Lower half of a 200 mm flying soccer ball. It carries the copter and stands on the floor. Datum: seam plane and ball axis; angles anticlockwise from above.

- Copter frame: eight eyes, 5.2 mm across, hole 3.6, 2.0 high, top on the seam, at radius 102.7 every 45° from 0°. Necks 3.2 wide run inward.
- Upper half: recesses 3.6 wide, 1.0 deep over the eyes. Holes of 1.3: 2.8 deep at radius 99.3, at 19.5, 63, 117, 155° and opposite; 2.1 deep at radius 100.6, at 77 and 257°.
- Eight thread-forming screws, 1.7 mm, reach 3.8 below the seam.
- Battery, 10.2 wide, slides in along 90° between 42.2 and 62.4 below the seam. The copter ends 68.6 below.
- At most 20 mm may be cut off the base; 220 mm across at most.
- Load: 22 N down through the seam onto the floor. Rotor wash must escape.
- 60,000 a year, for dry halls.

The half must hold the copter, stand still and let air through, so it is an open soccer-ball lattice in injection moulded PA6, which bends under blows. It draws along the pole without slides.

- Ribs are 3.7 mm wide and 1.6 thick, with outer edges rounded.
- The base is cut 84 mm below the seam, 16 mm short of the full sphere. That is where the four ribs that branch from the pole's rib end, so a flat ring, 105 mm across and 3.3 wide, catches eight ribs in four pairs: 22 / 8 = 2.8 N each on average.
- Pockets 5.4 wide and 2.0 deep take the eyes. A 3.4 mm post in each passes through the eye and 1 mm into the upper half, so side loads bypass the screws. Its 1.35 mm pilot runs right through the 4 mm boss.
- Eight pins, 1.1 mm thick and 2.2 high, align the rims. Two more, 1.9 high, keep a wrongly turned upper half from seating.

The part in CadQuery (millimetres):

```python
"""Lower cage. Built with its pole up, as it lies in the mould."""

import math
import cadquery as cq

EQUATOR = 84  # above the floor
DRAFT = 1
PLAY = 0.2  # of slip fits: twice what a moulding strays
BALL_R = 100
RIB_T, RIB_W, FOOT_W = 1.6, 3.7, 3.2  # the ribs that reach the rim taper to FOOT_W
CELL_FILLET = 2.5
RIB_ROUND = 0.6  # on the ribs' outer edges; the inner ones stay sharp, where the mould's halves meet
RIM_IN, RIM_OUT, SEAM = 100.2, 102, 0.2
UPPER_RIM = 2.8
LOWER_RIM, LOWER_BOSS = 3.5, 4
BOSSES, BOSS_CIRCLE_R, BOSS_R, BOSS_BLEND = 8, 102.7, 3.5, 4
LUG_ANGLES = [a + half for half in (0, 180) for a in (19.5, 63, 117, 155)]
LUG_W, LUG_IN, LUG_PIN_R = 3.4, 97.8, 99.3
LUG_PIN_D, LUG_PIN_H = 1.1, 2.2
KEY_ANGLES, KEY_R, KEY_H = (77, 257), 100.6, 1.9  # two pins under the rim itself: a cage that is turned wrongly stands on them
RING_IN, RING_OUT, RING_H, RING_ROUND = 49.2, 52.5, 2.8, 0.5
RING_PAD_R, RING_PAD_FROM, RING_PAD_TO = 53.7, 35, 59  # takes the feet of two ribs
LOOP_IN, LOOP_W, LOOP_BLEND, LOOP_SLOT_AT, LOOP_SLOT = 44, 13.2, 1.5, 48.3, (4.6, 9.6)
PHI = (1 + math.sqrt(5)) / 2
NODES = {  # one quarter of a cage, from the pole down; J and K are where the ribs from F and I meet the rim
    "A": (0, 1, 3 * PHI), "B": (PHI, 2, 2 * PHI + 1), "C": (1, 2 + PHI, 2 * PHI), "D": (2, 2 * PHI + 1, PHI),
    "E": (1, 3 * PHI, 0), "F": (2 + PHI, 2 * PHI, 1), "G": (2 * PHI + 1, PHI, 2), "H": (2 * PHI, 1, 2 + PHI),
    "I": (3 * PHI, 0, 1), "J": (2 + PHI, 2 * PHI, 0), "K": (1, 0, 0),
}
CELLS = {  # corners, anticlockwise from outside; Bx is B mirrored to -x, By to -y
    "polar hexagon": "A Ay By Hy H B",
    "polar pentagon": "A B C Cx Bx",
    "shoulder hexagon": "B H G F D C",
    "side pentagon": "H Hy Gy I G",
    "end hexagon": "C D E Ex Dx Cx",
    "half pentagon": "D F J E",
    "half hexagon": "G I K J F",
}
BLUNT = {"end hexagon": ("D", 3.3), "side pentagon": ("G", 2.6)}  # an upright flat in the corners where one rib would overhang the next
FEET = (("E", "D", 3.6), ("J", "F", 3), ("K", "I", 3))  # node on the rim, node above it, width
PILOT = 1.35
POST_D = 3.4
EYE_D = 5.2
EYE_H = 2
NECK_W = 3.2
POST_UP = 1  # the posts enter the upper bosses, and give each screw two diameters of full thread
BOSS_ANGLES = [i * 360 / BOSSES for i in range(BOSSES)]
LOOP_ANGLES = (45, 135, 225, 315)


def lean(height, angle=DRAFT):
    """How far a drafted wall leans over its height."""
    return abs(height) * math.tan(math.radians(angle))


def extrude_drafted(section, z, amount):
    """Extrudes a section up or down from z, with walls that lean in by the draft.

    The section is a function that draws it on a workplane, smaller all round by an inset.
    """
    near = section(cq.Workplane(origin=(0, 0, z)), 0).val()
    far = section(cq.Workplane(origin=(0, 0, z + amount)), lean(amount)).val()
    return cq.Workplane(obj=cq.Solid.makeLoft([near, far], True))


def rounded_rect(plan, x, length, width, radius, inset):
    """A rectangle with round corners, centred on (x, 0)."""
    return plan.moveTo(x, 0).rect(length - 2 * radius, width - 2 * radius).offset2D(radius - inset)


def polar(radius, angle, z=0):
    return cq.Vector(radius * math.cos(math.radians(angle)), radius * math.sin(math.radians(angle)), z)


def arc(centre, radius, middle, half, clockwise=False):
    """An arc that reaches half an angle to either side of its middle; its circle starts opposite."""
    edge = cq.Edge.makeCircle(radius, angle1=180 - half, angle2=180 + half)
    if clockwise:
        edge = edge.rotate(cq.Vector(0, 0, 0), cq.Vector(1, 0, 0), 180)
    return edge.rotate(cq.Vector(0, 0, 0), cq.Vector(0, 0, 1), middle + 180).translate(centre)


def outline(plan, edges):
    """The edges as one closed wire on the workplane."""
    return plan.newObject([cq.Wire.assembleEdges(edges).translate(plan.plane.origin)])


def node(name):
    x, y, z = NODES[name[0]]
    return cq.Vector(-x if "x" in name else x, -y if "y" in name else y, z).normalized()


def turned(part, angles):
    """Copies of the part, turned about the pole."""
    shape = part.val()
    return cq.Workplane().newObject([shape.moved(cq.Location((0, 0, 0), (0, 0, 1), a)) for a in angles])


def quarters(part):
    """The part and those of its mirror images in XZ and YZ that lie elsewhere."""
    shapes, centre = [part.val()], part.val().BoundingBox().center
    for plane, offset in (("YZ", centre.x), ("XZ", centre.y)):
        if abs(offset) > 1:
            shapes += [s.mirror(plane) for s in shapes]
    return cq.Workplane().newObject(shapes)


def cell_walls(cell):
    """The flanks of the ribs round a cell, as planes that face into it."""
    names, walls = CELLS[cell].split(), []
    corners = [node(n) for n in names]
    for a, b in zip(corners, corners[1:] + corners[:1]):
        if a.z == b.z == 0:
            walls.append(cq.Plane((0, 0, -2 * CELL_FILLET), normal=(0, 0, 1)))
            continue
        inward = a.cross(b).normalized()
        p, q = (v * BALL_R + inward * ((RIB_W if v.z else FOOT_W) / 2) for v in (a, b))
        walls.append(cq.Plane(p, normal=(a + b).cross(q - p)))
    corner, distance = BLUNT.get(cell, ("", 0))
    for name in (n for n in names if n[0] == corner):
        across = node(name).cross(cq.Vector(0, 0, 1)).normalized()
        across = across * math.copysign(1, across.dot(sum(corners, cq.Vector())))
        walls.append(cq.Plane(across * distance, normal=across))
    return walls


def window(cell):
    """The opening of one cell, with round corners."""
    axis = sum((node(n) for n in CELLS[cell].split()), cq.Vector()).normalized()
    opening = (
        cq.Workplane(cq.Plane(axis * (0.8 * BALL_R), normal=axis))
        .rect(1.6 * BALL_R, 1.6 * BALL_R)
        .extrude(0.25 * BALL_R)
    )
    for wall in cell_walls(cell):
        opening = opening.intersect(cq.Workplane(wall).rect(4 * BALL_R, 4 * BALL_R).extrude(2 * BALL_R))
    return opening.edges().filter(lambda e: abs(e.tangentAt(0).dot(axis)) > 0.5).fillet(CELL_FILLET)


def on_outer_edge(edge):
    middle = edge.positionAt(0.5)
    return middle.Length > BALL_R - 0.01 and middle.z > UPPER_RIM + 0.01


def lattice():
    """The ribs of one half, with the pole up, from the lower of the two rims."""
    windows = cq.Workplane()
    for cell in CELLS:
        windows.add(quarters(window(cell)))
    return (
        cq.Workplane()
        .sphere(BALL_R)
        .rotate((0, 0, 0), (0, 0, 1), 45)
        .cut(cq.Workplane().sphere(BALL_R - RIB_T).rotate((0, 0, 0), (0, 0, 1), 45))
        .intersect(
            cq.Workplane(origin=(0, 0, UPPER_RIM))
            .box(3 * BALL_R, 3 * BALL_R, 1.5 * BALL_R, centered=(True, True, False))
        )
        .cut(windows)
        .faces("not %SPHERE")
        .edges()
        .filter(on_outer_edge)
        .fillet(RIB_ROUND)
    )


def rim_outline(plan, inset):
    """The rim's outer edge, with the bosses blended into it."""
    blend_at, step = RIM_OUT + BOSS_BLEND, 360 / BOSSES
    turn = math.degrees(math.acos(
        (blend_at**2 + BOSS_CIRCLE_R**2 - (BOSS_R + BOSS_BLEND) ** 2) / (2 * blend_at * BOSS_CIRCLE_R)
    ))
    to_blend = polar(blend_at, turn) - polar(BOSS_CIRCLE_R, 0)
    swing = math.degrees(math.atan2(to_blend.y, to_blend.x))
    blend_r, middle, half = BOSS_BLEND + inset, (swing + turn) / 2, (swing - turn) / 2

    edges = []
    for a in BOSS_ANGLES:
        after = a + step
        edges += [
            arc(polar(BOSS_CIRCLE_R, a), BOSS_R - inset, a, swing),
            arc(polar(blend_at, a + turn), blend_r, a + 180 + middle, half, clockwise=True),
            arc(cq.Vector(0, 0, 0), RIM_OUT - inset, a + step / 2, step / 2 - turn),
            arc(polar(blend_at, after - turn), blend_r, after + 180 - middle, half, clockwise=True),
        ]
    return outline(plan, edges)


def boss_outline(plan, inset):
    """The raised part of a boss: a slot that runs in under the ribs."""
    inner, outer, r = BOSS_CIRCLE_R - 2 * BOSS_R, BOSS_CIRCLE_R, BOSS_R - 0.15 - inset
    return outline(plan, [
        cq.Edge.makeLine(cq.Vector(inner, -r, 0), cq.Vector(outer, -r, 0)),
        arc(cq.Vector(outer, 0, 0), r, 0, 90),
        cq.Edge.makeLine(cq.Vector(outer, r, 0), cq.Vector(inner, r, 0)),
        arc(cq.Vector(inner, 0, 0), r, 180, 90),
    ])


def ring_opening(plan, inset):
    """The ring's inner edge, with the loops blended into it; the inset is that of the ring."""
    corner = 1.2
    side, inner = LOOP_W / 2 - inset, LOOP_IN + inset
    corner_x, corner_y = LOOP_IN + corner, LOOP_W / 2 - corner
    blend_y = LOOP_W / 2 + LOOP_BLEND
    blend_x = math.sqrt((RING_IN - LOOP_BLEND) ** 2 - blend_y**2)
    turn = math.degrees(math.atan2(blend_y, blend_x))
    blend_r, middle, half = LOOP_BLEND + inset, (90 - turn) / 2, (90 + turn) / 2

    def at(x, y, angle):
        return polar(x, angle) + polar(y, angle + 90)

    edges = []
    for a in LOOP_ANGLES:
        after = a + 90
        edges += [
            cq.Edge.makeLine(at(blend_x, -side, a), at(corner_x, -side, a)),
            arc(at(corner_x, -corner_y, a), corner - inset, a + 225, 45, clockwise=True),
            cq.Edge.makeLine(at(inner, -corner_y, a), at(inner, corner_y, a)),
            arc(at(corner_x, corner_y, a), corner - inset, a + 135, 45, clockwise=True),
            cq.Edge.makeLine(at(corner_x, side, a), at(blend_x, side, a)),
            arc(at(blend_x, blend_y, a), blend_r, a - middle, half),
            arc(cq.Vector(0, 0, 0), RING_IN + inset, a + 45, 45 - turn),
            arc(at(blend_x, -blend_y, after), blend_r, after + middle, half),
        ]
    return outline(plan, edges)


def rim(rim_h, boss_h, lug_angles):
    """What both halves have at the equator: band, bosses, lugs and the ribs' feet, with the pole up."""
    half = extrude_drafted(rim_outline, 0, rim_h)
    half = half.faces(">Z").edges().fillet(0.5)
    half = half.faces("<Z").edges().chamfer(SEAM)

    boss = extrude_drafted(boss_outline, rim_h - 1, boss_h - rim_h + 1)
    half = half.union(turned(boss.faces(">Z").edges().fillet(0.3), BOSS_ANGLES))
    half = half.cut(cq.Solid.makeCone(RIM_IN + lean(boss_h), RIM_IN, boss_h))

    lug_l = RIM_IN + 0.9 - LUG_IN
    lug = extrude_drafted(
        lambda plan, inset: rounded_rect(plan, LUG_IN + lug_l / 2, lug_l, LUG_W, 0.7, inset), rim_h, -rim_h
    )
    half = half.union(turned(lug, lug_angles))

    foot_l = RIB_T + 0.6
    for low, high, width in FEET:
        at = node(low) + (node(high) - node(low)) * (rim_h / BALL_R / node(high).z)
        angle, top = math.degrees(math.atan2(at.y, at.x)), boss_h if low == "K" else rim_h
        foot = (
            cq.Workplane(origin=(BALL_R - RIB_T + 0.1 + foot_l / 2, 0, top))
            .rect(foot_l, width)
            .extrude(-top, taper=DRAFT)
        )
        half = half.union(quarters(turned(foot, [angle])))
    return half


def pin(radius, height):
    """A pin under the rim, with a chamfered tip."""
    return cq.Workplane(origin=(radius, 0, 0)).circle(LUG_PIN_D / 2).extrude(-height).edges("<Z").chamfer(0.3)


lugs = [-a for a in LUG_ANGLES]

ring_floor = cq.Vector(0, 0, EQUATOR - RING_H)
pad_ends = []
for end, root in ((RING_PAD_TO, RING_PAD_TO + 4), (RING_PAD_FROM, RING_PAD_FROM - 4)):
    inner = polar(RING_OUT - 1, root)
    outer = polar(RING_PAD_R, end) * 2 - inner  # the flanks run on past the pad's round edge
    pad_ends.append(((inner.x, inner.y), (outer.x, outer.y)))
(in_to, out_to), (in_from, out_from) = pad_ends
pad = (
    cq.Workplane(origin=(0, 0, EQUATOR))
    .polyline([in_from, out_from, out_to, in_to])
    .close()
    .extrude(-RING_H, taper=DRAFT)
    .intersect(cq.Workplane(obj=cq.Solid.makeCone(RING_PAD_R - lean(RING_H), RING_PAD_R, RING_H, ring_floor)))
)
ring = (
    cq.Workplane(obj=cq.Solid.makeCone(RING_OUT - lean(RING_H), RING_OUT, RING_H, ring_floor))
    .union(quarters(pad))
    .cut(extrude_drafted(ring_opening, EQUATOR, -RING_H))
)
ring = (
    ring.faces("<Z")
    .edges()
    .filter(lambda e: math.hypot(e.positionAt(0.5).x, e.positionAt(0.5).y) < RING_IN + 0.5)
    .fillet(RING_ROUND)
)
loop_slot = extrude_drafted(
    lambda plan, inset: rounded_rect(plan, LOOP_SLOT_AT, *LOOP_SLOT, 0.5, inset), EQUATOR - RING_H, RING_H
)
ring = ring.cut(turned(loop_slot, LOOP_ANGLES))

ribs = lattice().intersect(
    cq.Workplane(origin=(0, 0, LOWER_RIM))
    .box(3 * BALL_R, 3 * BALL_R, EQUATOR - LOWER_RIM, centered=(True, True, False))
)

# pockets for the frame's eyes
eye_r, neck = (EYE_D + PLAY) / 2, NECK_W / 2 + PLAY
neck_x = BOSS_CIRCLE_R - math.sqrt(eye_r**2 - neck**2)
pocket = (
    cq.Workplane()
    .moveTo(LUG_IN, -neck)
    .lineTo(neck_x, -neck)
    .threePointArc((BOSS_CIRCLE_R + eye_r, 0), (neck_x, neck))
    .lineTo(LUG_IN, neck)
    .close()
    .extrude(EYE_H)
)
post = (
    cq.Workplane(origin=(BOSS_CIRCLE_R, 0, -POST_UP))
    .circle(POST_D / 2)
    .extrude(POST_UP + EYE_H + 0.3)
    .edges("<Z")
    .chamfer(0.3)
)
pilot = cq.Workplane(origin=(BOSS_CIRCLE_R, 0, -LOWER_BOSS)).circle(PILOT / 2).extrude(2 * LOWER_BOSS)

lower = (
    rim(LOWER_RIM, LOWER_BOSS, lugs)
    .cut(turned(pocket, BOSS_ANGLES))
    .union(turned(post, BOSS_ANGLES))
    .cut(turned(pilot, BOSS_ANGLES))
    .union(turned(pin(LUG_PIN_R, LUG_PIN_H), lugs))
    .union(turned(pin(KEY_R, KEY_H), [-a for a in KEY_ANGLES]))
    .union(ribs)
    .union(ring)
)

result = lower
```
